- Job: make the sloping front panel of a laboratory pump wipeable, and shut its display window and lamp holes against spills.
- Datum: x from the panel's middle, y up from its top edge, so all y are negative.
- Flat part of the panel: x = -109 to +109, y = -2 to -76.8.
- Display window: 46 x 15 mm, centred at (-48.5, -33.5); it must stay readable.
- Eight lamps behind 3.5 mm holes, between x = -18.5 and 50 and y = -26 and -40.
- Six fastener heads, flush with the panel, at x = -75 to +75, y = -17.5 and -68, to be hidden.
- Nine rubber keys, 13 x 6.5 mm, stand through the panel and move freely: four upright at x = -67.5, -55.5, -43.5 and -31.5, y = -56; five flat from x = -12, every 19.25 mm, y = -51. They have their own seal.
- Water and 70% ethanol. 3,000 a year.

One clear film can cover window and lamps together, with no separate panes and no joints between them. I choose PET, 0.25 mm thick and glued to the panel: it is clear and stands ethanol.

The film is 160 x 62 mm, from y = -14 to -76. That covers all six fastener heads and still ends on the flat, 0.8 mm above the lower bend, where an edge on the curve would lift. The corners have a 3 mm radius for the same reason.

Clear all over, the film would cover the six heads but not hide them. So I have its back printed opaque, and left clear only over the 46 x 15 mm window and the eight 3.5 mm lamp holes. These clear spots lie between y = -24 and -42, away from the heads at -17.5 and -68. On the back, the print is also safe from wiping.

Only the keys get openings. Each is 0.3 mm larger all round than its key, with rounded corners, so the film doesn't rub. Window and lamp holes stay uncut.

A steel-rule die cuts outline and openings in one stroke. It needs about 3 mm of film between rules. The narrowest web, between the upright keys, is 12 - 7.1 = 4.9 mm.

The part in build123d (millimetres):

```python
"""Overlay. One clear film, which shuts the display's window and the lamps' holes."""

from build123d import *

OVERLAY, OVERLAY_AT, OVERLAY_T = (160, 62), (0, -45), 0.25
KEY_L = 13
KEY_W = 6.5
KEY_GAP = 0.3
KEYS = [Location((-67.5 + 12 * k, -56), 90) for k in range(4)] + [Location((-12 + 19.25 * k, -51)) for k in range(5)]


def key_holes():
    with BuildSketch() as cuts, Locations(*KEYS):
        RectangleRounded(KEY_L + 2 * KEY_GAP, KEY_W + 2 * KEY_GAP, 1 + KEY_GAP)
    return cuts.sketch


with BuildPart() as overlay:
    with BuildSketch():
        with Locations(OVERLAY_AT):
            RectangleRounded(*OVERLAY, 3)
        add(key_holes(), mode=Mode.SUBTRACT)
    extrude(amount=OVERLAY_T)  # the back, z = 0, is printed opaque except over the window and the lamps' holes

result = overlay.part
```
